The flat rear skin of a delivery robot leans forward by 10.5° and holds the controls. Positions are in mm, right of the middle as seen from behind, then up the slope from a line 0.37 below the lower edge. A stop button 29.5 across is at (0, 170); a separate plate behind carries it and its 200 N blows. A snap-in switch for a 19.4 × 13 hole is at (60, 45). A lock barrel of 16 mm diameter, with upright flats 13.5 apart, is at (22, 242), and a 19 mm push button at (−45, 242). The charging lead passes at (−194, 17).

Side panels stand 428 apart, and the roof slopes in at the upper corners. The lid, 298 wide, passes over the top edge with its underside 356 up. Two plywood uprights, 100 to 106 either side of the middle, and two plywood levels support the skin. It is wiped daily. Five a year.

Since the stop button's blows go into its own plate, this skin can be thin. I cut it by laser from 2 mm white ABS, with every hole in the same pass, and glue it to the plywood behind.

The stop button's hole is 30.5 mm, so its 29.5 mm body passes through and seats on the plate, not on the sheet. The lock's hole is 16.2 mm with flats 13.7 mm apart, which stops the barrel turning with the key. The push button gets 19.2 mm and the charging lead 16 mm.

Along the top, a notch 302 mm wide and 3 mm deep leaves 2 mm at each side of the lid. Under the lid it leaves 2 mm at the skin's inner face and 1.6 mm at its outer face, because the edge is cut square to the leaning sheet. The other edges follow the neighbouring panels.

CAD program (build123d, mm):

```python
"""Tail panel, seen from behind: x to the right of the middle, y up the slope, z outward from the inner face. Its lower edge lies at y = 0.37.

The shell's sizes are in the robot's frame: x to its left, y backward, z up from the floor.
"""

import functools
import math
from build123d import *

EDGE = 0.5
SKIN = 2  # sheet of the body's panels
SHELL_HALF = 216  # middle to a side panel
FACET_W = 40  # width of the roof bevels and corner facets, seen from the front
FACET_D, BEVEL_H = 42, 48  # how far a corner facet runs back, and a roof bevel down
PANEL_HALF = SHELL_HALF - FACET_W
HEM_Z = 230  # lower edge of sides and tail
NOSE_Y, NOSE_Z = -384, 212  # foremost point of the fixed shell: the chin's edge under the black panel
NOSE_LEAN, NOSE_FLAT, NOSE_R = 2.5, 66, 1300  # the front leans back, runs straight, then bows
CROWN_Y, CROWN_Z, ROOF_R = 200, 583, 5200  # top of the roof's arch, and its radius
TAIL_Y, TAIL_LEAN = 292, 10.5  # the tail at the hem, and its forward lean
CHIN_SLOPE, CHIN_R, CHIN_ARC = 30, 3000, 2.2  # the chin tucks under, and is bowed across over +- this angle
CORNER_R = 30  # blend between chin and corner facets
CHIN_Z, CHIN_EDGE_R, CHIN_EDGE_ARC, CHIN_BACK = 141, 520, 14.5, -310  # lower edge of the chin: height, radius, +- angle
LID_HALF, LID_GAP = 149, 2
LID_T = 3
HOOD_FOOT_AT = (-194, 17)
FAR = 900  # reach of trimming solids
CABLE_HOLE = 16
PIN_PLAY = 0.2
LOCK_D = 16
LOCK_FLAT = 13.5
STOP_AT = (0, 170)
STOP_D = 29.5
SWITCH_AT = (60, 45)
SWITCH_HOLE = (19.4, 13)
LOCK_AT = (22, 242)
RELEASE_AT = (-45, 242)
RELEASE_D = 19
SIGNS = (1, -1)


def polar(radius, angle):
    return Vector(radius * math.cos(math.radians(angle)), radius * math.sin(math.radians(angle)))


TAIL = Plane((0, TAIL_Y, HEM_Z), x_dir=(-1, 0, 0), z_dir=(0, polar(1, TAIL_LEAN).X, polar(1, TAIL_LEAN).Y))  # the tail's outer face, y up
FRONT_PLANE = Plane((0, NOSE_Y, NOSE_Z), x_dir=(0, 1, 0), z_dir=(1, 0, 0))


def front_profile(depth, squeeze=1.0):
    """All that lies depth or more behind the front's outer face; y is upward and x points back from the foremost point."""
    lean = math.degrees(math.atan(math.tan(math.radians(NOSE_LEAN)) * squeeze))
    up, inward = polar(1, 90 - lean), polar(depth, -lean)
    with BuildSketch() as profile:
        with BuildLine():
            straight = Line(inward - up * 2 * NOSE_FLAT, inward + up * NOSE_FLAT)
            bow = JernArc(straight @ 1, up, NOSE_R / squeeze - depth, -16 * squeeze)
            Polyline(bow @ 1, (FAR, (bow @ 1).Y), (FAR, (straight @ 0).Y), straight @ 0)
        make_face()
    return profile.sketch


def bowed_front(depth, plane=FRONT_PLANE, squeeze=1.0):
    with BuildPart() as front:
        with BuildSketch(plane):
            add(front_profile(depth, squeeze))
        extrude(amount=FAR, both=True)
    return front.part


def arch(radius, depth, half_angle=8):
    """All that lies depth or more under an arch whose crown is the origin."""
    with BuildSketch() as under:
        with BuildLine():
            top = CenterArc((0, -radius), radius - depth, 90 - half_angle, 2 * half_angle)
            Polyline(top @ 1, ((top @ 1).X, -FAR), ((top @ 0).X, -FAR), top @ 0)
        make_face()
    return under.sketch


def under_roof(depth):
    """The same for the roof, as a sketch in y and z."""
    return Pos(CROWN_Y, CROWN_Z) * arch(ROOF_R, depth)


def roof_bevel(depth):
    """All that lies under the left roof bevel."""
    outward = Vector(BEVEL_H, 0, FACET_W).normalized()
    with BuildPart() as under:
        with BuildSketch(Plane((PANEL_HALF, CROWN_Y, CROWN_Z), x_dir=(0, 1, 0), z_dir=Vector(0, 1, 0).cross(outward))):
            add(arch(ROOF_R / outward.Z, depth, 8 * outward.Z))
        extrude(amount=FAR, both=True)
    return under.part


def nose_room(depth):
    """The room behind the chin and the two corner facets."""
    back, slope = Vector(-FACET_D, FACET_W, 0).normalized(), polar(1, 90 + CHIN_SLOPE)
    corner = bowed_front(depth, Plane((PANEL_HALF, NOSE_Y, NOSE_Z), x_dir=back, z_dir=back.cross(Vector(0, 0, 1))), back.Y)
    with BuildPart() as room:
        with BuildSketch(Plane((0, NOSE_Y, NOSE_Z), x_dir=(1, 0, 0), z_dir=(0, slope.X, slope.Y))):
            with BuildLine():
                bow = CenterArc((0, CHIN_R), CHIN_R - depth, -90 - CHIN_ARC, 2 * CHIN_ARC)
                right, left = bow @ 1 + (bow % 1) * PANEL_HALF, bow @ 0 - (bow % 0) * PANEL_HALF
                Polyline(bow @ 1, right, (right.X, FAR), (left.X, FAR), left, bow @ 0)
            make_face()
        extrude(amount=FAR, both=True)
        add(corner, mode=Mode.INTERSECT)
        add(corner.mirror(Plane.YZ), mode=Mode.INTERSECT)
        fillet([room.edges().sort_by_distance((s * (PANEL_HALF + 10), NOSE_Y + 10, NOSE_Z - 15))[0] for s in SIGNS], CORNER_R + SKIN - depth)
    return room.part


@functools.cache
def hull(depth=SKIN, proud=0):
    """The room inside the shell: the tail panel is its rear face, thickened outward."""
    with BuildPart() as room:
        with BuildSketch(Plane.XZ):
            with BuildLine():
                middle = CenterArc((0, CHIN_Z + CHIN_EDGE_R), CHIN_EDGE_R, -90, CHIN_EDGE_ARC)
                cheek = TangentArc(middle @ 1, (SHELL_HALF - depth, HEM_Z), tangent=middle % 1)
                Polyline(cheek @ 1, (SHELL_HALF - depth, FAR), (0, FAR))
                mirror(about=Plane.YZ)
            make_face()
        extrude(amount=FAR / 2, both=True)
        with BuildSketch(Plane.YZ):
            add(under_roof(depth))
        extrude(amount=FAR, both=True, mode=Mode.INTERSECT)
        add(bowed_front(depth - proud), mode=Mode.INTERSECT)
        add(roof_bevel(depth), mode=Mode.INTERSECT)
        add(roof_bevel(depth).mirror(Plane.YZ), mode=Mode.INTERSECT)
        split(bisect_by=TAIL.offset(-depth), keep=Keep.BOTTOM)
        add(nose_room(depth), mode=Mode.INTERSECT)
        with Locations((0, CHIN_BACK, HEM_Z)):
            Box(FAR, FAR, FAR, align=(Align.CENTER, Align.MIN, Align.MAX), mode=Mode.SUBTRACT)
    return room.part


def facet(x, y, z):
    return min(hull().faces(), key=lambda face: face.distance_to((x, y, z)))


outline = TAIL.offset(-SKIN).to_local_coords(facet(*TAIL.from_local_coords((0, 100))))
with BuildPart() as panel:
    with BuildSketch():
        add(outline)
        with Locations((0, outline.bounding_box().max.Y)):
            Rectangle(2 * (LID_HALF + LID_GAP), 2 * (LID_T - SKIN + LID_GAP), mode=Mode.SUBTRACT)  # clear of the lid
        with Locations(STOP_AT):
            Circle(STOP_D / 2 + EDGE, mode=Mode.SUBTRACT)  # the button sits on the plate behind, not on this sheet
        with Locations(SWITCH_AT):
            Rectangle(*SWITCH_HOLE, mode=Mode.SUBTRACT)
        with BuildSketch(mode=Mode.PRIVATE) as lock_hole:
            Circle((LOCK_D + PIN_PLAY) / 2)
            Rectangle(LOCK_FLAT + PIN_PLAY, 2 * LOCK_D, mode=Mode.INTERSECT)
        with Locations(LOCK_AT):
            add(lock_hole.sketch, mode=Mode.SUBTRACT)
        with Locations(RELEASE_AT):
            Circle((RELEASE_D + PIN_PLAY) / 2, mode=Mode.SUBTRACT)
        with Locations(HOOD_FOOT_AT):
            Circle(CABLE_HOLE / 2, mode=Mode.SUBTRACT)
    extrude(amount=SKIN)

result = panel.part
```
